The dipper is the outer arm of a rock breaker, a tapered steel box with a hammer at its end. One long wall of the box is still open, and this part closes it.

- The two side plates have their outer faces 224 mm apart. Their edges are straight here for 2118 mm.
- Upper end: butts against a 10 mm plate that bends away round the arm's heel. Lower end: meets the 130 mm boss of the hammer's pin.
- Cross walls and ribs inside must be welded before the box is shut.
- Three wear strips are welded on outside.
- Bending: about 125 kN m at the upper end, where the box is 520 deep inside, less toward the hammer. That is with the arm's cylinder at full push against rock. Shocks, and knocks from rock.
- Quantity: 30 a year.

A single flat strip does it, because the edges are straight over the whole length. It is 2118 x 240 x 10, laser cut from S355. Taking the bending as a pair of forces, 125 kN m over 0.53 m is 236 kN, or 98 MPa on the strip's section without help from the sides. Thinner plate would carry that, but 10 mm matches the heel plate at the butt seam. That seam can only be welded from outside, and from one side square edges fuse through only up to about 4 mm of plate. So the strip's upper end is ground to a 30° bevel on the outside, down to a 1 mm root face, which takes 5.2 mm off the outer face's length. The heel plate's designer is asked for the same bevel on the edge that meets it, so that the two make a 60° V.

The 240 width stands 8 mm past each side plate and gives the long fillet welds a ledge. The strip goes on last: until then its whole opening is free for welding the walls and ribs inside, and afterwards every seam it needs is reached from outside.

The model, in build123d:

```python
"""Dipper face."""

import math
from build123d import *

DIPPER_L = 2500
DIPPER_T = 10
DIPPER_W = 240
NOSE_D = 130
NOSE_HALF = 52
NOSE_X = DIPPER_L - math.sqrt(NOSE_D**2 / 4 - NOSE_HALF**2)
HEEL = (-480, 300, 0)
DIPPER_FACE = [HEEL, (-30, 45, 150), (NOSE_X, -NOSE_HALF, 0)]
FACE_SEAM = 370
BEVEL_ANGLE, ROOT_FACE = 30, 1  # the upper end's, for a butt seam that is welded from outside only


def toward(angle):
    return Vector(math.cos(math.radians(angle)), math.sin(math.radians(angle)))


def heading(a, b):
    return math.degrees(math.atan2(b[1] - a[1], b[0] - a[0]))


def tangent(a, b, off=0):
    """Start, end and heading of a belt's run from circle a to circle b, moved outward by off."""
    angle = heading(a, b) + math.degrees(math.asin((a[2] - b[2]) / math.dist(a[:2], b[:2])))
    out = toward(angle - 90)
    return Vector(a[:2]) + out * (a[2] + off), Vector(b[:2]) + out * (b[2] + off), angle


def on_run(a, b, s, off=0):
    """The point s along that run; a negative s counts back from its end."""
    start, end, angle = tangent(a, b, off)
    return tuple((end if s < 0 else start) + toward(angle) * s)


def belt_edges(circles, off=0, closed=False):
    ring = [*circles, circles[0]] if closed else circles
    runs = [tangent(a, b, off) for a, b in zip(ring, ring[1:])]
    edges = []
    for run, after in zip(runs, runs[1:] + runs[:1] if closed else runs[1:] + [None]):
        edges.append(Edge.make_line(run[0], run[1]))
        if after and (after[0] - run[1]).length > 1e-6:
            edges.append(Edge.make_tangent_arc(run[1], toward(run[2]), after[0]))
    return edges


def upward(edges):
    face = Face(Wire(edges))
    return face if face.normal_at().Z > 0 else -face


def belt(*circles):
    """A plate's outline, anticlockwise round circles (x, y, r) and through corners (x, y)."""
    return upward(belt_edges([(*c, 0)[:3] for c in circles], closed=True))


HEEL_FACE = [*DIPPER_FACE[:2], on_run(*DIPPER_FACE[1:], FACE_SEAM)]


def plain_plate(outline, thickness):
    with BuildPart() as plate:
        extrude(outline, amount=thickness)
    return plate.part


length = math.dist(HEEL_FACE[-1], DIPPER_FACE[-1])
width = DIPPER_W
thickness = DIPPER_T

bevel = thickness - ROOT_FACE

with BuildPart() as face:
    add(plain_plate(belt((0, -width / 2), (length, -width / 2), (length, width / 2), (0, width / 2)), thickness))
    with BuildSketch(Plane.XZ):
        add(belt((0, 0), (bevel * math.tan(math.radians(BEVEL_ANGLE)), 0), (0, bevel)))  # z = 0 is the dipper's outside
    extrude(amount=width, both=True, mode=Mode.SUBTRACT)

result = face.part
```
